At the left end of a tilting rotary table, the head's journal runs in a cylindrical roller bearing. We need the pedestal that holds this bearing, 300 times a year.

Measure from the tilt axis, 125 mm above the base, with z = 0 at the side facing the head. The bearing's outer ring is 150 mm across and lies at z 24 to 40; it needs fresh grease. A 150 mm shaft seal lies at z 0 to 12. Four M10 screws rise from the base at z 19, x ±30 and ±72. On the far side, at z 40, a sheet case is held by M6 screws at x ±72, y 38 and −85, and a limit switch by M3 screws at x ±8, y −85. An M5 screw at x 50, y −108 holds the motor cable's earth wire there.

Cutting loads the bearing with 3,920 N × 191.5 / 264 = 2,840 N. Coolant and chips reach the outside.

What matters most is a round bearing seat that stays in line with its seal. The pedestal is sand cast in GJL-300 iron round one core, then turned, milled and drilled, and both seats are ground in line.

The bearing seat is 0.03 mm smaller than the ring, so it grips it. The load on it is low: 2,840 N / (150 × 16 mm) = 1.2 MPa. Between the seats, a 142 mm land 12 mm wide gives bearing and seal a 4 mm shoulder each. The grease hole opens in this land, so grease reaches the bearing and the seal keeps it in on the head's side.

The casting is about 186 mm wide, with its top corners cut, and keeps over 9 mm of iron above the bearing. Its foot is 40 mm deep and has four M10 threads, two on each side of the axis.

CAD program (CadQuery, mm):

```python
"""Ring support."""

import cadquery as cq

PITCH = {3: 0.5, 5: 0.8, 6: 1, 10: 1.5}
TAP_DRILL = {3: 2.5, 5: 4.2, 6: 5, 10: 8.5}
EDGE = 0.5
TIGHT = 0.03


def top(z):
    return cq.Workplane("XY").workplane(offset=z)


CENTRE_HEIGHT = 150
BASE_HEIGHT = 25
FOOT = BASE_HEIGHT - CENTRE_HEIGHT
SUPPORT_BODY, SUPPORT_WIDTH = 30, 40
SUPPORT_BORES = [(150, 0, 12), (142, 12, 24), (150 - TIGHT, 24, SUPPORT_WIDTH)]
SUPPORT_PARTING = 18
DRAFT = 1.2


def foot_face():
    return cq.Workplane("XZ").workplane(offset=-FOOT)


# Tapped holes: plane, points, thread, depth
SUPPORT_FEET = (foot_face(), [(x, 19) for x in (-72, -30, 30, 72)], 10, 19)
SUPPORT_TAPS = (top(SUPPORT_WIDTH), [(x, y) for x in (-72, 72) for y in (-85, 38)], 6, 12)
SUPPORT_EARTH = (top(SUPPORT_WIDTH), [(50, -108)], 5, 11)
SWITCH_TAPS = (top(SUPPORT_WIDTH), [(-8, -85), (8, -85)], 3, 10)
GREASE_TAP = (cq.Workplane("ZY").workplane(offset=93), [(SUPPORT_PARTING, 0)], 6, 8)

SUPPORT_HOLES = [SUPPORT_FEET, SUPPORT_TAPS, SUPPORT_EARTH, SWITCH_TAPS, GREASE_TAP]


def turn_bore(steps):
    """The stepped bore, with the edges that stand out chamfered."""
    (d1, start, z1), (d2, _, z2), (d3, _, end) = steps
    r1, r2, r3 = d1 / 2, d2 / 2, d3 / 2
    return (
        cq.Workplane("XZ")
        .polyline([
            (0, start),
            (r1 + EDGE, start), (r1, start + EDGE), (r1, z1),
            (r2 + EDGE, z1), (r2, z1 + EDGE), (r2, z2 - EDGE), (r2 + EDGE, z2),
            (r3, z2), (r3, end - EDGE), (r3 + EDGE, end),
            (0, end),
        ])
        .close()
        .revolve(360, (0, 0, 0), (0, 1, 0))
    )


def upright(half, height, corner, foot):
    """The outline of a casting that stands on the base, with its top corners cut."""
    return (
        cq.Sketch()
        .polygon([
            (-half, foot), (half, foot),
            (half, height - corner), (half - corner, height),
            (corner - half, height), (-half, height - corner),
            (-half, foot),
        ])
        .vertices("not <Y")
        .fillet(10)
        .reset()
    )


def raw_support():
    body = top(SUPPORT_PARTING).placeSketch(upright(93, 93, 36, FOOT - 4))
    boss = top(SUPPORT_PARTING).placeSketch(upright(88, 85, 40, FOOT - 4))
    return (
        body.extrude(SUPPORT_BODY - SUPPORT_PARTING, taper=DRAFT)
        .union(body.extrude(-SUPPORT_PARTING, taper=DRAFT))
        .union(boss.extrude(SUPPORT_WIDTH - SUPPORT_PARTING, taper=DRAFT))
        # the inner corner where the boss rises from the body
        .edges(cq.selectors.BoxSelector(
            (-89, FOOT - 10, SUPPORT_BODY - 0.1), (89, 87, SUPPORT_BODY + 0.1), boundingbox=True
        ))
        .fillet(3)
        .intersect(
            cq.Workplane("XY").box(300, 300, 100, centered=(True, False, True)).translate((0, FOOT, 0))
        )
    )


support = raw_support().cut(turn_bore(SUPPORT_BORES))

for plane, points, d, depth in SUPPORT_HOLES:
    support = (
        support.copyWorkplane(plane)
        .pushPoints(points)
        .hole(d, depth)
        .pushPoints(points)
        .hole(TAP_DRILL[d], depth + 2 * PITCH[d])
    )

# Grease tap: spot face and passage to the bore
plane, points = GREASE_TAP[:2]
support = (
    support.copyWorkplane(plane)
    .pushPoints(points)
    .hole(12, 2)
    .pushPoints(points)
    .hole(2, 23)
)

result = support
```
